Each stem in a resin valve slides through an O-ring and needs guiding on both sides of it. One bush design should serve above and below.

The stem is ground stainless, 5 mm in diameter, and moves 2 mm at each shot. It runs in a 10 mm bore in an aluminium block. From the shoulder at the bottom of that bore to the face of the screwed gland above there is 17.8 mm. The O-ring, 5 mm inside with a 3 mm cord, needs 3.8 mm of that length. The passage below the shoulder is 8 mm wide.

Resin or solvent reaches the seal at up to 15 bar, and nothing may be greased. Two valves with two bushes each make 480 a year.

With no grease allowed and resin, hardener and solvent about, PTFE is the natural bush: it slides dry and resin doesn't stick to it. It is turned and drilled from rod.

Taking the seal's 3.8 mm from 17.8 mm leaves 7 mm for each of two equal bushes. That is longer than the stem is thick, which keeps the stem from tilting. With the 3 mm ring between them, the bushes can shift by less than 1 mm between shoulder and gland.

The bore is 5.2 mm, giving the stem 0.1 mm all round, and the outside is 9.9 mm, so the bush drops into its 10 mm hole and comes out again for a seal change. A 0.3 mm chamfer on both outer rims helps it in from either end.

At 15 bar the O-ring pushes the upper bush against the gland with about 88 N. Over the bush's 56 mm² that is 1.6 MPa, low enough for PTFE.

The model, in FreeCAD:

```python
"""Stem guide. Two of these guide each stem, with its O-ring between them."""

import FreeCAD as App
import Part
from FreeCAD import Vector

STEM_D = 5
SEAL_BORE = 10
GUIDE_L = 7

guide = Part.makeCylinder(SEAL_BORE / 2 - 0.05, GUIDE_L)
guide = guide.makeChamfer(0.3, [e for e in guide.Edges if isinstance(e.Curve, Part.Circle)])
guide = guide.cut(Part.makeCylinder(STEM_D / 2 + 0.1, GUIDE_L + 2, Vector(0, 0, -1)))

result = guide
Part.show(result)
```
